On top of a small padlock, the free leg of the shackle drops into a cup that keeps it from being pushed sideways; the leg is 3.6 mm thick, ends 0.5 mm below the housing's top when shut, and lifts to 4.6 mm above it before it swings over. The housing closes round the cup in two halves, with a 7.1 mm bore floored 5.1 mm below the top, a web that narrows it to 4.7 mm between 2.1 and 3.2 mm below the top, and four ribs that reach in to a 6.72 mm circle. The 300 N pull on the shackle goes through its other leg, so the cup sees only side knocks, rain and 10,000 insertions, in 200,000 locks a year.

Everything here is round, so the collar is turned from C360 brass bar in one set-up and nickel plated against rain and rubbing.

It is 6.8 mm across, which the four ribs pinch by 0.04 mm a side, so it does not rattle. A groove 1.6 mm wide and 4.4 mm across takes the housing's web and stops the collar being pulled out. It leaves a foot 1.2 mm thick, and a parting blade can cut it.

The collar is 7.6 mm high and stands 2.8 mm above the housing, so the lifted leg passes over it with 1.8 mm to spare. The cup is a drilled hole, 4.2 mm across and 3.8 mm deep with a 140 degree point. That gives the leg 0.3 mm of play all round and 0.5 mm beneath. The outer top edge is rounded to 0.6 mm.

The part in FreeCAD (millimetres):

```python
"""Collar. The underside of its foot lies on z = 0, and the housing's top at z = 4.8.

COLLAR_TOP and COLLAR_Z are heights above the housing's underside.
"""

from math import radians, tan

import FreeCAD as App
import Part
from FreeCAD import Vector

COLLAR_D, COLLAR_TOP, CUP_D, COLLAR_R = 6.8, 40.3, 4.2, 0.6
CUP_DEPTH = 3.8
COLLAR_Z = 32.7
FOOT_H = 1.2
WAIST_D = 4.4
WAIST_H = 1.6
DRILL_ANGLE = 140
COLLAR_H = COLLAR_TOP - COLLAR_Z

part = Part.makeCylinder(COLLAR_D / 2, COLLAR_H)
top_edges = [e for e in part.Edges if e.BoundBox.ZMin > COLLAR_H / 2]
part = part.makeFillet(COLLAR_R, top_edges)

waist_base = Vector(0, 0, FOOT_H)
waist = Part.makeCylinder(COLLAR_D, WAIST_H, waist_base).cut(
    Part.makeCylinder(WAIST_D / 2, WAIST_H, waist_base)
)

floor = COLLAR_H - CUP_DEPTH
tip_h = CUP_D / 2 / tan(radians(DRILL_ANGLE / 2))
cup = Part.makeCylinder(CUP_D / 2, CUP_DEPTH, Vector(0, 0, floor)).fuse(
    Part.makeCone(0, CUP_D / 2, tip_h, Vector(0, 0, floor - tip_h))
)

result = part.cut(waist).cut(cup)
Part.show(result)
```
